On the back of each hand of a white toy robot, one screw holds the two halves together. An orange disc covers it and decorates the hand.

Requirements, from the centre of the disc's recess, z outward:
- The recess is 8.9 mm across with a flat floor, about 0.5 mm below the hand's surface.
- The screw's well opens in that floor, 1.2 mm off centre, and is 3.7 mm across there. It narrows to 3.65 mm at 1.5 mm below the floor. The screw head's top lies 2.6 mm below the floor.
- The well is off centre to opposite sides in the left and right hands. One shape must serve both.
- The disc may be pushed and picked at by fingers, and must not turn.
- The hand is ABS. Indoor use.
- 100,000 a year.

The off-centre well is useful: a peg in it keeps the disc from turning. The peg is 3.5 mm across and 1.5 mm long, which leaves about 1.1 mm above the screw's head. Since the disc is otherwise round, half a turn brings the peg to the other side, and the same piece fits both hands.

The disc is 8.8 mm across, 0.05 mm clear all round, so that the recess centres it and the peg only has to key it. That sets the peg's size: at its end, a 3.6 mm peg would have only 0.03 mm all round and would locate before the disc does. At 3.5 mm across it has 0.08 mm there. At 1.2 mm thick it stands about 0.7 mm proud, enough to read as a separate orange part. A 0.3 mm chamfer softens the edge and gives a fingernail less to catch.

I choose injection-moulded orange ABS, the hand's own material, so that it cements well. All features lie along one direction, and the mould needs no slides. A solid peg would make the piece 2.7 mm thick there against 1.2 mm elsewhere, and the orange face would show a sink mark over it. So the peg has a 2.1 mm hole, 1.5 mm deep from its end, which leaves it a 0.7 mm wall.

The model, in build123d:

```python
"""Hand disc."""

import math
from build123d import *

SMALL_SCREW = 1.7
PLAY = 0.1  # the peg is so much smaller than the bore for the screw's head
PEG_CORE = 2.1  # hole in the peg, against a sink mark on the face
HAND_DISC, HAND_DISC_Z = (8.8, 1.2), -11
HAND_SCREW = Vector(2.6, 1.2, HAND_DISC_Z)
Z = Vector(0, 0, 1)
LOW = (Align.CENTER, Align.CENTER, Align.MIN)


def slope(degrees):
    return math.tan(math.radians(degrees))


def rod(at, way, diameter, length, draft=0.0):
    """A round pin, boss or hole that starts at a point with that diameter, and widens along way by its draft."""
    plane = Plane(at, z_dir=way)
    if draft:
        return Solid.make_cone(diameter / 2, diameter / 2 + length * slope(draft), length, plane)
    return Solid.make_cylinder(diameter / 2, length, plane)


def head_room(screw):
    """The bore that takes a screw's head and the driver."""
    return round(1.9 * screw + 0.4, 1)


diameter, height = HAND_DISC
with BuildPart() as disc:
    Cylinder(diameter / 2, height, align=LOW)
    chamfer(disc.edges().sort_by(Axis.Z)[-1], 0.3)
    peg = (0, -HAND_SCREW.Y, 0)
    add(rod(peg, -Z, head_room(SMALL_SCREW) - PLAY, 1.5))
    add(rod(peg, -Z, PEG_CORE, 2), mode=Mode.SUBTRACT)

result = disc.part
```
